- One of two uprights that carry the boom pivot of a glass-lifting cart. Datum: the centre of its foot, which stands on a cross member 60 wide.
- An 8 mm pivot plate lies on its outer side, from 610 to 755 up; the pivot is 730 up and 70 forward.
- A drum switch sits on its rear face: two M5 screws, 32 apart, 667 up, reached only from behind.
- A 40 x 40 tie meets its inner face 277 up and a flat valve plate 674 up; a strip joins the tops of both uprights.
- Worst load at the pivot: 2.4 kN upward and 0.58 kN forward.
- The cart's balance counts on at least 8.5 kg in each upright.
- 400 a year, for a shop that saws and welds.

Two things decide this upright, and bending is not one of them. At the foot the moment is 0.58 kN x 730 mm less 2.4 kN x 70 mm, about 0.26 kN m. In a 60 x 60 tube with an 8 mm wall that is only 10 MPa.

The first is weight. At 750 long, this S235 tube weighs 9.7 kg; a 6 mm wall would give 7.5 kg and miss the 8.5 asked for. The second is the switch. Its screws can only be reached from behind, and 8 mm of wall takes an M5 thread directly, with no nut inside a closed tube. So two holes, 32 apart, are drilled and tapped in the rear wall in a jig.

The 60 mm width matches the cross member below. The length backs the pivot plate over nearly its full height. The tube is sawn square and painted with the welded base.

The model, in CadQuery:

```python
"""Post. The origin lies at the middle of its length, 375 above the centre of its foot; y runs forward and z up."""

import cadquery as cq

TUBE_CORNER = 5  # for all walls
PLATE_T = 8
CASTER_H = 242
BASE_H = 60
BASE_Z = CASTER_H + PLATE_T
BASE_TOP = BASE_Z + BASE_H
POST_W, POST_H, POST_WALL, POST_LENGTH = 60, 60, 8, 750
POST_Z = BASE_TOP + POST_LENGTH / 2
SWITCH_Z = 977
SWITCH_SCREWS = 32
SWITCH_TAP = 5

piece = (
    cq.Workplane("XY")
    .box(POST_W, POST_H, POST_LENGTH)
    .edges("|Z")
    .fillet(TUBE_CORNER)
    .cut(cq.Workplane("XY").box(POST_W - 2 * POST_WALL, POST_H - 2 * POST_WALL, POST_LENGTH))
)

# tapped holes for the switch, through the wall at -y
piece = (
    piece.copyWorkplane(cq.Workplane("XZ", origin=(0, -POST_H / 2, SWITCH_Z - POST_Z)))
    .pushPoints([(-SWITCH_SCREWS / 2, 0), (SWITCH_SCREWS / 2, 0)])
    .hole(SWITCH_TAP, POST_WALL)
)

result = piece
```
